Three power leads leave a servo motor's winding through an opening in its aluminium housing. Vibration would wear their insulation on the metal edge, so the opening needs a lining.

- Opening: round-ended slot, 17 mm across the motor by 5.5 mm along it, in a flat top face. The wall below is 4.5 to 6.2 mm thick, thickest at the slot's ends.
- Leads: 1.6 mm in diameter, spread up to 6.5 mm either side of the middle where they enter from below.
- A gasket lies on the top face and covers it from 2.2 mm behind the slot's centre rearward. In front of the slot the face is free for 2 mm, over a width of 13 mm.
- Below the wall there is room down to 6.5 mm from the top face.
- Pushed in by hand from above; must not fall into the motor.
- Housing at about 95 °C, leads hotter. 20,000 a year.

Heat and a soft surface for the leads to rest on point to silicone, moulded in one piece and parted under its lip.

The body is a sleeve with 1 mm walls, 17.2 by 5.7 mm outside. That is 0.2 mm over the slot each way, so it holds by its own squeeze. The inside is 15.2 by 3.7 mm, which passes the three leads side by side.

It is 6.2 mm deep, so it covers the wall's lower edge wherever a lead passes, and stays within the 6.5 mm of room.

A full collar would lie under the gasket and lift it. The lip therefore stands on the front side only, 11 mm wide, 0.8 mm thick and reaching 1.5 mm past the sleeve. It keeps the part from dropping in. At the rear the gasket overlaps the sleeve's edge by about 0.6 mm and keeps it from rising.

CAD program (build123d, mm):

```python
"""Lead grommet. Lines the lead slot, from the housing's top down; its lip keeps it from dropping in, the gasket on that face from rising."""

from build123d import *

LEAD_SLOT = (17, 5.5)
GROMMET_WALL, GROMMET_H, GROMMET_GRIP, GROMMET_LIP = 1, 6.2, 0.2, (11, 1.5, 0.8)

length, width = (size + GROMMET_GRIP for size in LEAD_SLOT)
with BuildPart() as grommet:
    with BuildSketch():
        SlotOverall(length, width, rotation=90)
        SlotOverall(length - 2 * GROMMET_WALL, width - 2 * GROMMET_WALL, rotation=90, mode=Mode.SUBTRACT)
    extrude(amount=-GROMMET_H)
    with BuildSketch():
        with Locations(((GROMMET_WALL - GROMMET_LIP[1] - width) / 2, 0)):
            RectangleRounded(GROMMET_WALL + GROMMET_LIP[1], GROMMET_LIP[0], 0.5)
    extrude(amount=GROMMET_LIP[2])

result = grommet.part
```
